- Holds a round magnet, 10 mm across and 3 mm thick, under the rear edge of a hinged bonnet, to keep the bonnet shut.
- Datum: floor midway between the robot's drive wheels; x forward, z up.
- The magnet meets the flat steel head of a fixed 10 mm post at x −76, on the centre line, z 474.
- The bonnet's inner face is at about z 484 there. It is gently curved and falls forward.
- The bonnet's rear edge is at about x −89; the pad must stay hidden behind it.
- Load: the magnet's grip, about 15 N by estimate, each time a hand lifts the bonnet.
- Make 200 a year.

Between the bonnet and the post lies a gap of about 10 mm with a curved, sloping top. A small block fills it. I print it in PA12, because its upper face has to copy the bonnet's inside, less 0.1 mm for glue.

The block is 18 mm long and 36 mm wide with 6 mm corners. That gives about 600 mm² of bond, so a 15 N pull loads the glue with only 0.025 MPa. Its rear edge is at x −85, about 4 mm inside the bonnet's edge.

The magnet's pocket is 10.1 mm across and 2.5 mm deep. The magnet therefore stands 0.5 mm proud and touches the steel post before the plastic can, which keeps its full grip.

CAD program (FreeCAD, mm):

```python
"""Catch pad."""

import FreeCAD as App
import Part
from FreeCAD import Vector

WALL = 3                            # formed and hot-bent ABS
GLUE = 0.1
DECK_Z = 492
BONNET_TOP = [(-190, 492, 0), (-140, 492, 0), (-95, 491, 3), (-30, 471, 18), (30, 433, 28), (128, 357, 30), (189, 303, 28), (250, 248, 22), (330, 176, 18)]
CROWN_Y = 300
CATCH_X, CATCH_Z = -76, 474


def spline(points, knots):
    curve = Part.BSplineCurve()
    curve.interpolate(Points=points, Parameters=knots)
    return curve.toShape()


def crown_body(inset):
    """All that lies under the bonnet's top."""
    rings = []
    knots = [float(x) for x, _, _ in BONNET_TOP]
    for y in (-CROWN_Y, 0, CROWN_Y):
        points = [Vector(x, y, z - drop * abs(y) / CROWN_Y) for x, z, drop in BONNET_TOP]
        curve = spline(points, knots)
        moved = [p + curve.tangentAt(k).cross(Vector(0, -1, 0)) * inset for p, k in zip(points, knots)]
        feet = [Vector(p.x, y, 100) for p in (moved[-1], moved[0])]
        sides = Part.makePolygon([moved[-1], *feet, moved[0]])
        rings.append(Part.Wire([spline(moved, knots)] + sides.Edges))
    return Part.makeLoft(rings, True, False)


def make_catch_pad():
    """Bonded under the bonnet's rear edge."""
    length, width, radius = 18, 36, 6
    bottom = CATCH_Z + 0.5
    pad = Part.makeBox(length, width, DECK_Z - bottom, Vector(CATCH_X - length / 2, -width / 2, bottom))
    pad = pad.makeFillet(radius, [e for e in pad.Edges if e.BoundBox.ZLength > 1])
    pad = pad.common(crown_body(WALL + GLUE))
    return pad.cut(Part.makeCylinder(10.1 / 2, 3, Vector(CATCH_X, 0, CATCH_Z)))


result = make_catch_pad()
Part.show(result)
```
